Guide the lower end of an upright actuator shaft, at the mouth where it leaves the housing.

- Housing seat: 60 mm diameter, 7 mm deep, open at the bottom. A bracket later closes it from below, with a 42 mm hole.
- Shaft journal: 55.76 mm diameter, ending 1.5 mm inside the housing's bottom face.
- At assembly the shaft comes up through the bush, first with gear teeth 55 mm across, then with an O-ring that stands out to about 57 mm.
- Side load: 1.3 kN; most of the shaft's load is taken by another bush higher up.
- Quarter turns, about 40 cycles a day, greased.
- The place lies outside the air seal, and hose water can reach it.
- Yearly need: 800.

The load is light: 1,300 N on about 56 × 5 mm of journal is under 5 MPa. Acetal carries that, and it can't rust where hose water gets in, so there is no call for metal here. At this number it is turned from tube.

It fills the 7 mm seat with a wall of 2 mm. The outside is 60.1 mm, a press of 0.1 mm, more than I would give a metal bush because plastic yields. A lead at the top starts it in the seat.

The bore is 56 mm. That leaves 0.24 mm for the journal to turn in, less up to 0.1 mm that the press takes, and lets the gear teeth pass. Its lower edge opens by 0.8 mm over 2 mm of height, to help the O-ring in from below. The mouth is 57.6 mm, about 57.5 mm once pressed in, and the O-ring stands out to about 57 mm, so it meets the slope and not the edge. A lead of 0.4 mm over 1 mm would be too little: its mouth would be about 56.7 mm once pressed in, and the edge could nick the ring. The longer lead still leaves 5 mm of bore for the journal. Bore and outside are cut in one chucking.

The model, in CadQuery:

```python
"""Bottom bush."""

import cadquery as cq

LOW_R = 28
LOW_BUSH_H = 7
BUSH_WALL = 2

# half section of the bush from (radius, height) points
LOW_BUSH = [
    (LOW_R + 0.8, 0),  # the mouth clears the O-ring, which comes from below
    (LOW_R + BUSH_WALL + 0.05, 0),
    (LOW_R + BUSH_WALL + 0.05, LOW_BUSH_H - 0.7),
    (LOW_R + BUSH_WALL - 0.4, LOW_BUSH_H),
    (LOW_R, LOW_BUSH_H),
    (LOW_R, 2),
]

result = (
    cq.Workplane("XZ")
    .polyline(LOW_BUSH)
    .close()
    .revolve(360, (0, 0, 0), (0, 1, 0))
)
```
